Each module of a panel-cleaning robot hangs from two rails, with one of these guides on each shoulder. x is measured from the module's centre, y from the guide's middle, z from the shoulder.

- Rail flange to run on: z = 27 to 29, from the rail's wall out to x = 56. Above it, ribs hang to z = 32.6.
- A rack's side is at x = 60.3, and its teeth reach down to z = 27.4. Its 22 mm pinion reaches x = 68 with its axis at z = 19.2, and stands at y = 3 or y = -25, depending on the module.
- The rail's cable ledge starts at x = 70.5 and its top is at z = 13; a 3 mm cord has to be held at x = 78.2, z = 21.
- Shoulder: screw bosses at x = 64.5, y = ±39.5; keys 2.4 mm wide at y = -11 and 34, ending at x = 61; a 12 mm socket flange at (61.8, 25).
- Under the pinion the shoulder has an opening 23 mm wide, out to x = 68.7. A rubber seal fills it as far as x = 56.85; the guide's foot has to shut the rest against dust.
- Turning the robot pushes sideways with about 105 N at one end.
- No grease, much dust. 9,000 a year.

Dry running in dust points to acetal. The guide is 94 mm long, but it grips only with a hook and jaw, 10.5 mm long, at each end. That gives the longest base against the turning torque and leaves the middle free for the pinion.

The groove has 0.2 mm of play above and below the flange and 0.35 mm at its edge, and flares at both ends so that it enters the rail easily. A side slide in the mould forms it.

The hook's upright has only the gap between flange and rack, so it is about 3.4 mm thick. A gusset at one end and an arm at the other back it against the 105 N. The arm reaches over the ledge and clips the cord in a slot slightly narrower than the cord.

A low wall stands 0.4 mm beyond the pinion's end. It stiffens the 3 mm foot and keeps the pinion on its shaft. Slots in the foot butt against the key ends, which sets the gauge before the screws are tightened.

CAD program (CadQuery, mm):

```python
"""Slider. z is measured from the glass that the robot stands on, so the shoulder is at z = 66."""

import math
import cadquery as cq

DRAFT = 1.0
FINE_DRAFT = 0.6  # on guides, ribs and bores
CLEAR = 3.4  # hole that passes a 2.9 or M3 screw
RAIL_IN = 51
RAIL_WALL = 1.4
TRACK_Z, TRACK_T, TRACK_OUT = 93, 2, 56  # the flange that the sliders grip
WEB_Z = 100  # underside of the web that backs the rack
TRAY_IN = 70.5
RACK_X = 64.5
RACK_W = 8.4
DOVETAIL_H = 1.4
PINION_W = 7.8
SLIDER_L, HOOK_L, SLIDER_FOOT, SLIDER_SCREW_Y = 94, 10.5, 3, 39.5
SLIDER_PLAY, SIDE_PLAY, SLIDER_LEAD_IN = 0.2, 0.35, 0.8
SLIDER_KEY_Y, SLIDER_KEY_W, SLIDER_KEY_END, KEEPER_TOP = (-11, 34), 2.4, 61, 80
BUS_X = 61.8
BUS_Y = 25
BUS_FLANGE = 12
COIL_X = 78.2
COIL_Z = 87
CORD_D = 3
BRACKET_IN = 42
PINION_OUT = RACK_X - PINION_W / 2 - 0.4 - BRACKET_IN  # from the gearbox to the teeth
SHOULDER = 66
SIDES = (1, -1)


def block(x, y, wide, long, top, draft=DRAFT):
    """A block from the shoulder up to height top; it narrows on the way by the draft."""
    return cq.Workplane(origin=(x, y, SHOULDER)).rect(wide, long).extrude(top - SHOULDER, taper=draft)


def slider_groove():
    """The room for the rail's flange between hook and jaw; it flares at both ends."""
    end, flare = SLIDER_L / 2, SLIDER_LEAD_IN
    stations = [(-end - 1, flare), (-end, flare), (2.5 * flare - end, 0), (end - 2.5 * flare, 0), (end, flare), (end + 1, flare)]
    side = [(y, TRACK_Z - SLIDER_PLAY - more) for y, more in stations] + [(y, TRACK_Z + TRACK_T + SLIDER_PLAY + more) for y, more in stations[::-1]]
    plan = [(TRACK_OUT + SIDE_PLAY + more, y) for y, more in stations] + [(0, end + 1), (0, -end - 1)]
    room = cq.Workplane("XY", origin=(0, 0, SHOULDER)).polyline(plan).close().extrude(WEB_Z - SHOULDER)
    return cq.Workplane("YZ").polyline(side).close().extrude(RACK_X).intersect(room)


def keeper(edge):
    """A wall along the slider's foot, which stiffens it and keeps the pinion on its shaft."""
    face = BRACKET_IN + PINION_OUT + PINION_W + 0.4
    return block((face + edge) / 2, 0, edge - face, SLIDER_L - 4, KEEPER_TOP, FINE_DRAFT)


post, back, top, foot = TRACK_OUT + SIDE_PLAY, RACK_X - RACK_W / 2 - 0.6, WEB_Z - DOVETAIL_H - 0.4, SHOULDER + SLIDER_FOOT
jaw, reach, end, edge = TRACK_Z - SLIDER_PLAY, RAIL_IN + RAIL_WALL + 0.6, SLIDER_L / 2, TRAY_IN - 0.6
grip = 0.85 * CORD_D / 2

slider = block((post + edge + 0.3) / 2, 0, edge - post - 0.3, SLIDER_L, foot)

hook = (
    cq.Workplane("XZ")
    .polyline([(post + 0.3, SHOULDER), (back + 0.4, SHOULDER), (back, top), (reach, top - 0.2), (reach, jaw - 3), (post, jaw - 3)])
    .close()
    .extrude(end, both=True)
    .edges("|Y")
    .edges(">Z or >>Z[-2]")
    .fillet(0.8)
)
for y in (HOOK_L / 2 - end, end - HOOK_L / 2):
    slider = slider.union(hook.intersect(block(post, y, 20, HOOK_L, top, FINE_DRAFT)))
slider = slider.cut(slider_groove())

gusset = (
    cq.Workplane("XZ")
    .polyline([(back - 1, SHOULDER), (edge - 0.2, SHOULDER), (edge - 0.5, foot + 5), (back + 1, COIL_Z + 5), (back - 1, COIL_Z + 5)])
    .close()
    .extrude(end, both=True)
)
arm = (
    cq.Workplane("XZ")
    .polyline([(back - 1, SHOULDER), (edge, SHOULDER), (TRAY_IN - 0.4, COIL_Z - 6), (COIL_X + 5, COIL_Z - 6), (COIL_X + 4.8, COIL_Z + 5), (back - 1, COIL_Z + 5)])
    .close()
    .extrude(end, both=True)
    .faces(">Z")
    .edges(">X")
    .fillet(1.5)
)
for rib, y in ((gusset, 1.6 - end), (arm, end - 1.6)):  # both back the hooks against the turning torque; the arm carries the coiled cable
    slider = slider.union(rib.intersect(block(COIL_X, y, 60, 2.8, top, FINE_DRAFT)))

cord_slot = (
    cq.Workplane("XZ")
    .polyline([(COIL_X + grip, COIL_Z - 1.5), (COIL_X + grip + 0.1, top), (COIL_X - grip - 0.1, top), (COIL_X - grip, COIL_Z - 1.5)])
    .close()
    .extrude(-end)
    .faces("<Z")
    .edges("|Y")
    .fillet(1.2)
)
slider = slider.cut(cord_slot).union(keeper(edge))

screw_holes = (
    cq.Workplane(origin=(0, 0, SHOULDER))
    .pushPoints([(RACK_X, side * SLIDER_SCREW_Y) for side in SIDES])
    .circle(CLEAR / 2)
    .extrude(SLIDER_FOOT)
)
slider = slider.cut(screw_holes)

# the openings in the foot are widest at its top
flare = SLIDER_FOOT * math.tan(math.radians(DRAFT))
for y in SLIDER_KEY_Y:
    key = (
        cq.Workplane(origin=(SLIDER_KEY_END - 5, y, foot))
        .rect(10 + 2 * flare, SLIDER_KEY_W + 0.1 + 2 * flare)
        .extrude(-SLIDER_FOOT, taper=DRAFT)
    )
    slider = slider.cut(key)
bus_outline = (
    cq.Sketch()
    .rect(BUS_FLANGE + 10.3 + 2 * flare, BUS_FLANGE + 0.6 + 2 * flare)
    .vertices()
    .fillet(5 + flare)
)
bus_opening = (
    cq.Workplane(origin=(BUS_X - 5, BUS_Y, foot))
    .placeSketch(bus_outline)
    .extrude(-SLIDER_FOOT, taper=DRAFT)
)
slider = slider.cut(bus_opening)

result = slider
```
